- Upper half of a folding propeller's hub; it supports the top ends of both blade pivots.
- Datum: the rotor's axis, z = 0 on the plate's underside.
- Pivots: 10 mm steel bushes, bonded into the lower hub at x = ±43; they end at z = 2.5. An M6 screw with an 18 mm washer enters each from above; it must press on the plate, not on the bush, to set the blade's friction.
- Blade eyes under the plate are 34 mm round, with 32 mm plastic washers.
- The lower hub has a middle block 49 x 34 mm. Four M4 screws pass through plate and block at (±19, ±6.5).
- At 3450 rpm each blade pulls outward; the plate's share is 1.3 kN a pivot.
- Spray, grit and sun.
- 3,600 a year.

The friction screw sets the thickness. The bush ends at 2.5 mm, so a 3 mm sheet stands 0.5 proud and the washer presses on it.

Allowing for the bush's chamfer, about 2.1 mm of its length bears in the plate: 1300 N / (10 x 2.1 mm) = 62 MPa, which 7075-T6 carries easily through many starts. Beside the hole 24 mm of width remain, and 1300 / (24 x 3) = 18 MPa.

A flat part with this outline is a laser job. It is a slot shape, 120 x 34 mm, whose round ends match the blade eyes and cover their washers fully. The screw holes are cut at 4.5 mm. The pivot holes are reamed in a jig instead, 86 mm apart, since they must slip over two bushes that already stand in the lower hub; a wrong spacing would lean the bushes or keep the plate off. The blades' distance from the axis is set by the lower hub, as the screw holes leave the plate 0.25 mm of play each way. A slot of 22 x 12 mm in the middle leaves 22 mm of width, or 20 MPa.

Tumbling rounds the cut edges, and anodising protects them.

CAD program (CadQuery, mm):

```python
"""Top plate."""

import cadquery as cq

SIDES = (1, -1)
CLEAR = {3: 3.4, 4: 4.5, 5: 5.5, 6: 6.6}  # ISO 273 medium clearance holes
BLADE_PIVOT = 43
ROOT_R = 17
TOP_PLATE_T = 3
BUSH_D = 10
HUB_SCREWS = [(19 * i, 6.5 * j) for i in SIDES for j in SIDES]
PIVOTS = [(s * BLADE_PIVOT, 0) for s in SIDES]

result = (
    cq.Workplane("XY")
    .slot2D(2 * BLADE_PIVOT + 2 * ROOT_R, 2 * ROOT_R)
    .extrude(TOP_PLATE_T)
    .faces(">Z")
    .workplane(origin=(0, 0, TOP_PLATE_T))
    .slot2D(22, 12)
    .cutThruAll()
    .pushPoints(HUB_SCREWS)
    .hole(CLEAR[4])
    .pushPoints(PIVOTS)
    .hole(BUSH_D)
)
```
